The roof of an air-shower booth is bolted down on the top of each side cabinet, and the booth is lifted there too: 850 N at each of two M10 points, 250 mm in from the chamber's wall face and 340 either side of the middle, each over a 50 wide channel that runs across the cabinet under this part. Six M6 roof bolts come from above, 50 and 250 in, at the middle and 420 either side; cables drop through roof holes 150 in, 260 either side, and an 18 mm loom through a 30 mm grommet 235 in, 260 to one side. The cabinet's end walls have their inner faces 498.8 either side and its outer wall 298.8 in, with 2.4 mm seams at 460 reaching in to 280, while a panel seals on 10 mm foam across the 700 opening between column lips set 16 back, which run out to 380 either side before the wall steps forward; 600 a year.

This part ties the cabinet's top together, takes the roof's bolts and still lets cables through. It is laser-cut from 1.2 mm stainless 304 and folded on four sides.

Three 20 mm flanges turn down against the end walls and the outer wall for welding, with notches around the wall's seams. The fourth side is a 40 mm apron, level with the column lips. It seats the panel's foam and stiffens the edge across the 700 mm opening.

The lifting channels lead most of the load to the outer wall, about 850 x 234 / 283 = 700 N at each point, so the sheet doesn't have to carry it in bending. It only needs 11 mm holes there.

One window of 170 x 600 mm serves both cable drops. It ends 15 mm short of each channel and leaves about 11 mm beside the middle bolts' holes. A 50 mm round bay in its long edge clears the loom's grommet. The bolt holes are 8.7 mm, for pressed-in M6 nuts, so nobody has to hold a nut from below.

The part in FreeCAD (millimetres):

```python
"""Cabinet lid, drawn upside down: x runs into the cabinet from the chamber's wall face, and z runs down from the lid's top."""

import FreeCAD as App
import Part
from FreeCAD import Vector

WIDTH = 1400
DEPTH = 1000
SHEET = 1.2
BEND = 2 * SHEET  # what a square bend takes of each leg
FLANGE = 20
CORNER_GAP = 0.2  # between each end of the apron and the column's lip
CABINET_W = 300
WALL_X = WIDTH / 2 - CABINET_W
CLEAR = {3: 3.4, 4: 4.5, 5: 5.5, 6: 6.6, 10: 11}
CLINCH_HOLE = {4: 5.4, 5: 6.4, 6: 8.7}
OPENING_Y, LIP_Y, REBATE = 380, 350, 16  # the rebate in which the panels lie
OUTER_SEAM_Y = 460
END_APRON = 40
BOLT_X, BOLT_Y = (50, 250), (-420, 0, 420)  # to the roof
CABLE_WAY_Y, GROMMET_D, LID_WINDOW = 260, 30, (170, 600)
POST_X = 650
POST_Y = 340
GEAR_X = 250
TRUNK_D = 18  # the control loom, which rises straight into the roof
TIE_H = 6

CABINET_BOLTS = [(x, y) for x in BOLT_X for y in BOLT_Y]
POSTS = [(POST_X - WALL_X, y) for y in (-POST_Y, POST_Y)]
TRUNK_WAY = (GEAR_X - TIE_H - TRUNK_D / 2, -CABLE_WAY_Y)


def drills(spots, d, reach=5):
    return [Part.makeCylinder(d / 2, 2 * reach, Vector(x, y, -reach)) for x, y in spots]


def block(xs, ys, zs):
    return Part.makeBox(xs[1] - xs[0], ys[1] - ys[0], zs[1] - zs[0], Vector(xs[0], ys[0], zs[0]))


def folded(points, normal, t=SHEET):
    """Section of a folded sheet: one face runs through the points, and the metal lies to their left.

    Seen against the normal, every bend is a square turn to the left.
    """
    path = [Vector(*point) for point in points]
    ways = [(b - a).normalize() for a, b in zip(path, path[1:])]
    lefts = [normal.cross(way) for way in ways]
    sides = []
    for side in (0, t):
        edges = []
        start = path[0] + lefts[0] * side
        radius = 2 * t - side
        for k, corner in enumerate(path[1:-1]):
            way, left = ways[k], lefts[k]
            centre = corner + (left - way) * (2 * t)
            into = centre - left * radius
            middle = centre + (way - left).normalize() * radius
            out = centre + way * radius
            edges.append(Part.LineSegment(start, into).toShape())
            edges.append(Part.Arc(into, middle, out).toShape())
            start = out
        edges.append(Part.LineSegment(start, path[-1] + lefts[-1] * side).toShape())
        sides.append(edges)
    first, last = [Part.LineSegment(path[end], path[end] + lefts[end] * t).toShape() for end in (0, -1)]
    outer, inner = sides
    return Part.Face(Part.Wire(outer + [last] + inner[::-1] + [first]))


def shelf(apron):
    """A shelf that fills the cabinet; its apron lies level with the columns' lips and seats the panels."""
    near, far, side = SHEET + BEND, CABINET_W - SHEET - BEND, DEPTH / 2 - SHEET
    pan = folded(
        [(near, -side, FLANGE), (near, -side, 0), (near, side, 0), (near, side, FLANGE)],
        Vector(1, 0, 0),
    ).extrude(Vector(far - near, 0, 0))

    cuts = [block((0, REBATE + near), (-OPENING_Y - near, OPENING_Y + near), (0, SHEET))]
    for y in (-OUTER_SEAM_Y, OUTER_SEAM_Y):  # notches for the outer wall's seams
        cuts.append(block((CABINET_W - FLANGE - 2, far), (y - near, y + near), (0, SHEET)))
    pan = pan.cut(cuts)

    y = LIP_Y - CORNER_GAP
    lip = folded(
        [(REBATE, -y, apron), (REBATE, -y, 0), (REBATE + FLANGE, -y, 0)],
        Vector(0, -1, 0),
    ).extrude(Vector(0, 2 * y, 0))

    y = OUTER_SEAM_Y - near
    flange = folded(
        [(far - 1, -y, 0), (CABINET_W - SHEET, -y, 0), (CABINET_W - SHEET, -y, FLANGE)],
        Vector(0, -1, 0),
    ).extrude(Vector(0, 2 * y, 0))

    return pan.fuse(lip).fuse(flange).removeSplitter()


# the cables come down through this window
window_x, window_y = LID_WINDOW
window = Part.makeBox(window_x, window_y, SHEET, Vector((CABINET_W - window_x) / 2, -window_y / 2, 0))
window = window.makeFillet(FLANGE, [e for e in window.Edges if abs(e.Length - SHEET) < 1e-6])

part = shelf(END_APRON)
part = part.cut(drills(CABINET_BOLTS, CLINCH_HOLE[6]))
part = part.cut(drills(POSTS, CLEAR[10]))
part = part.cut(drills([TRUNK_WAY], GROMMET_D + FLANGE))
part = part.cut(window)

result = part.removeSplitter()
Part.show(result)
```
